This shaft carries and turns one drive wheel of a 111 kg pavement robot. Measure inward from the wheel's seating face. The wheel has a 40 mm pilot bore, a 6 mm disc and four M8 screws on a 66 mm circle; its 300 mm tyre is centred at 26. Two 6204 bearings (bore 20, inner ring 28.6 outside) sit at 23 to 37 and 47 to 61. A 30 mm lip seal fills 12 to 19, and the fixed housing ends at 11.5. A coupling hub, bore 20 with two opposite keyways for 6 x 6 x 22 keys, runs from 61 to 86. An M8 screw and a cap at that end must clamp hub, inner rings and their spacer as one stack. Torque is 20 N m rated, 40 peak, and 60 in a brake's shock. The wheel carries 330 N; a skid adds 230 N sideways at the ground. Spray reaches the seal. Four a year.

The clamped stack needs a shoulder, so a 26 mm collar stands at 23, small enough to touch only the bearing's inner ring. The shaft ends at 85, 1 mm short of the hub's face, so the cap presses on the hub and not on the shaft.

A skid bends the 20 mm journal at the outer bearing: 230 × 150 + 330 × 4 = 35,800 N mm, over 785 mm³, is 46 MPa. At 60 N m, in a brake's shock, the keys carry 6,000 N. Counting two as one and a half, on 16 × 2.5 mm each, they bear 100 MPa, well within a C45 key's yield of over 300.

I turn shaft and wheel flange in one piece from quenched and tempered 42CrMo4 bar. That leaves no joint to work loose, and four a year don't pay for a forging die. The flange is 86 mm across and 10 thick, tapped M8, with a 6 mm high pilot. Journal and seal land are ground; the rest is plated. Bare, the seal land would have about 30 HRC, where spray and grit call for 55: it would rust and score, and let water into the bearings. So I have it turned to 29.9 mm, hard-chromed and ground to 30 h9, which leaves 0.05 mm of chrome on it, at over 60 HRC.

CAD program (build123d, mm):

```python
"""Axle. z runs along it, outward from the robot's middle; the wheel's seating face lies at z = 296, and the brief measures inward from there."""

import math
from build123d import *

SIDES = (1, -1)  # left, right
UP = (0, 0, 1)
DOWN = (0, 0, -1)
LEFT = (1, 0, 0)
BACK = (0, 1, 0)
PITCH = {3: 0.5, 4: 0.7, 5: 0.8, 6: 1, 8: 1.25}
TAP_DRILL = {3: 2.5, 4: 3.3, 5: 4.2, 6: 5, 8: 6.8}
JAW_Z = (192, 210)
AXLE_D = 20
BEARING_W = 14
BEARING_Z = (235, 259)
JOURNAL_D = AXLE_D + 0.01  # k6, ground
SEAL_D = 30  # h9, ground, with 0.05 of hard chrome left on it
SEAL_Z = 277
COLLAR_D = 26
HUB_Z = (286, 302)
HUB_D = 86
HUB_FLANGE = 10
HUB_PILOT = 40
WHEEL_PCD = 66
AXLE_START = JAW_Z[1] + 1
AXLE_TAP = 17
KEY_B = 6
KEY_L = 22
KEY_SINK = 3.5
KEY_Z = 224


def seat(x, y, z, way, along=None):
    """A place whose z points the given way; along is its x, here the run of a keyway."""
    return Location(Plane((x, y, z), x_dir=along or (BACK if way[0] else LEFT), z_dir=way))


def outline(corners):
    """A face from its corners (u, v) or (u, v, radius); two radii that would overlap share their side."""
    points = [Vector(*c[:2]) for c in corners]
    sides = [b - a for a, b in zip(points, points[1:] + points[:1])]
    turns = [math.radians(sides[i - 1].get_angle(side)) for i, side in enumerate(sides)]
    asked = [(c[2] if c[2:] else 0) * math.tan(turn / 2) for c, turn in zip(corners, turns)]
    room = [min(1, (side.length - 0.5) / (a + b)) if a + b else 1 for side, a, b in zip(sides, asked, asked[1:] + asked[:1])]
    legs = [leg * min(room[i - 1], room[i]) for i, leg in enumerate(asked)]
    enter = [p - sides[i - 1].normalized() * legs[i] for i, p in enumerate(points)]
    leave = [p + sides[i].normalized() * legs[i] for i, p in enumerate(points)]
    with BuildSketch() as sketch:
        with BuildLine():
            for i, leg in enumerate(legs):
                Line(leave[i - 1], enter[i])
                if leg > 1e-6:
                    TangentArc(enter[i], leave[i], tangent=sides[i - 1])
        make_face()
    face = sketch.face()
    return face if face.normal_at().Z > 0 else -face


def turned(points):
    """A round piece from its half section (radius, z)."""
    with BuildPart() as piece:
        with BuildSketch(Plane.XZ):
            add(outline(points))
        revolve(axis=Axis.Z)
    return piece.part


def circle_of(diameter, angles):
    return [(diameter / 2 * math.cos(math.radians(a)), diameter / 2 * math.sin(math.radians(a))) for a in angles]


DIAGONAL = (45, 135, 225, 315)
CLIP_Z = BEARING_Z[1] + BEARING_W


def tapped(thread, depth):
    """A blind tapped hole, sunk along -z."""
    core, drilled = TAP_DRILL[thread] / 2, depth + 3 * PITCH[thread]
    return turned([(0, 0), (thread / 2, 0), (thread / 2, -depth), (core, -depth), (core, -drilled), (0, -drilled - 0.6 * core)])


AXLE_STEM = [(AXLE_D / 2 - 1, AXLE_START), (JOURNAL_D / 2, AXLE_START + 1), (JOURNAL_D / 2, CLIP_Z), (COLLAR_D / 2, CLIP_Z), (COLLAR_D / 2, CLIP_Z + 1), (SEAL_D / 2, SEAL_Z + 1), (SEAL_D / 2, HUB_Z[0] - 1),
             (SEAL_D / 2 + 1, HUB_Z[0]), (HUB_D / 2 - 0.5, HUB_Z[0]), (HUB_D / 2, HUB_Z[0] + 0.5)]
AXLE_FLANGE = [(HUB_D / 2, HUB_Z[0] + HUB_FLANGE - 0.5), (HUB_D / 2 - 0.5, HUB_Z[0] + HUB_FLANGE), (HUB_PILOT / 2 - 0.04, HUB_Z[0] + HUB_FLANGE), (HUB_PILOT / 2 - 0.04, HUB_Z[1] - 0.8), (HUB_PILOT / 2 - 0.8, HUB_Z[1])]
KEY_SEATS = [seat(s * (AXLE_D / 2 - KEY_SINK), 0, KEY_Z, (s, 0, 0), UP) for s in SIDES]

with BuildPart() as axle:
    add(turned([(0, AXLE_START), *AXLE_STEM, *AXLE_FLANGE, (0, HUB_Z[1])]))
    with Locations(seat(0, 0, AXLE_START, DOWN)):
        add(tapped(8, AXLE_TAP), mode=Mode.SUBTRACT)
    with Locations(*[(x, y, HUB_Z[0] + HUB_FLANGE) for x, y in circle_of(WHEEL_PCD, DIAGONAL)]):
        Hole(4, HUB_FLANGE)
    with BuildSketch(*map(Plane, KEY_SEATS)):
        SlotOverall(KEY_L, KEY_B)
    extrude(amount=KEY_B, mode=Mode.SUBTRACT)

result = axle.part
```
